Work up to 300 × 210 mm is clamped on this moving table of an engraving machine, through a 10 mm wear board that lies on top and must be replaceable. Measure from the table's centre and its underside. It stands on two bars 12 mm thick and 150 mm long, 88 mm to either side, with M6 threads at ±22.5 and ±67.5 mm along them. Columns pass 203 mm to either side. A deck lies 4 mm below, with screw heads 3.1 mm high. The cutter can come down to 22 mm above the underside. Clamps use DIN 508 M6 nuts and pull up to 3,000 N. Payload and cutting force together may put 400 N along one edge. There are chips of brass and aluminium. The yearly number is 150.

The cutter's lowest point sets the thickness: 18 mm leaves it 4 mm above the metal. The plate is 400 × 300 mm, milled from 6061-T6 and anodised, and clears each column by 3 mm.

- Four T-slots lie at ±52.5 and ±157.5 mm, so the outer pair is just outside a 300 mm plate. Throats are 8 mm wide, heads 14.5 × 7 mm.
- Nuts drop in through 20 mm entries at both ends of each slot.
- The lips are 6 mm thick. 3,000 N on a nut 13 mm long shears 2 × 13 × 6 mm², or 19 MPa.
- 5 mm remains under the slots. 400 N along the edge, 50 mm away, bends that floor to about 17 MPa.
- The wear board is held by ten M4 screws from below. Their heads are sunk, because the deck's screw heads pass 0.9 mm beneath. From sinks 8 mm deep, M4 × 16 screws would end 24 mm above the underside, where the cutter can strike them 2 mm below their tips, and M4 × 12 screws would hold by only 2 mm. So the sinks are 9.5 mm deep, for M4 × 12 screws: these end at 21.5 mm, under the cutter's lowest point, with 3.5 mm in the board.
- Eight M6 screws, sunk from above, hold the table to the bars.

The model, in CadQuery:

```python
"""Table."""

import cadquery as cq


def row(count, pitch, middle=0):
    return [middle + (k - (count - 1) / 2) * pitch for k in range(count)]


CLEAR = {3: 3.4, 4: 4.5, 5: 5.5, 6: 6.6, 8: 9, 10: 11, 12: 13.5}
SINK = {3: (6.5, 3.5), 4: (8, 4.5), 5: (10, 5.5), 6: (11, 6.5)}  # counterbores: across, deep
SLOT_X = 88
TABLE_W = 400
TABLE_D = 300
TABLE_T = 18
T_SLOTS, T_THROAT, T_HEAD, T_DEPTHS = row(4, 105), 8, 14.5, (6, 13)  # throat and head room of DIN 650, for DIN 508 M6 nuts
T_END, T_ENTRY = 134, 20  # a nut drops in at either end
TABLE_BOLTS = [(x, y) for x in (-SLOT_X, SLOT_X) for y in row(4, 45)]
TOP_SCREWS = [(x, y) for x in (-171, -105, 0, 105, 171) for y in (-105, 105)]
TOP_SINK = 9.5  # for M4 x 12 screws, which end under the cutter's lowest point

slots = [(x, 0) for x in T_SLOTS]
entries = [(x, y) for x in T_SLOTS for y in (-T_END, T_END)]

# The T-slots are in the metal; entries and slots have one floor
heads = (
    cq.Workplane("XY", origin=(0, 0, TABLE_T - T_DEPTHS[1]))
    .pushPoints(slots)
    .rect(T_HEAD, 2 * T_END)
    .extrude(T_DEPTHS[1] - T_DEPTHS[0])
)

table = (
    cq.Workplane("XY")
    .box(TABLE_W, TABLE_D, TABLE_T, centered=(True, True, False))
    .edges("|Z")
    .fillet(2)
    # The narrow part of the T-slots, with a round entry at each end
    .faces(">Z")
    .workplane(origin=(0, 0, TABLE_T))
    .pushPoints(slots)
    .rect(T_THROAT, 2 * T_END)
    .cutBlind(-T_DEPTHS[1])
    .faces(">Z")
    .workplane(origin=(0, 0, TABLE_T))
    .pushPoints(entries)
    .circle(T_ENTRY / 2)
    .cutBlind(-T_DEPTHS[1])
    .cut(heads)
    .faces(">Z")
    .workplane(origin=(0, 0, TABLE_T))
    .pushPoints(TABLE_BOLTS)
    .cboreHole(CLEAR[6], *SINK[6])
    .faces("<Z")
    .workplane(origin=(0, 0, 0))
    .pushPoints(TOP_SCREWS)
    .cboreHole(CLEAR[4], SINK[4][0], TOP_SINK)
)

result = table
```
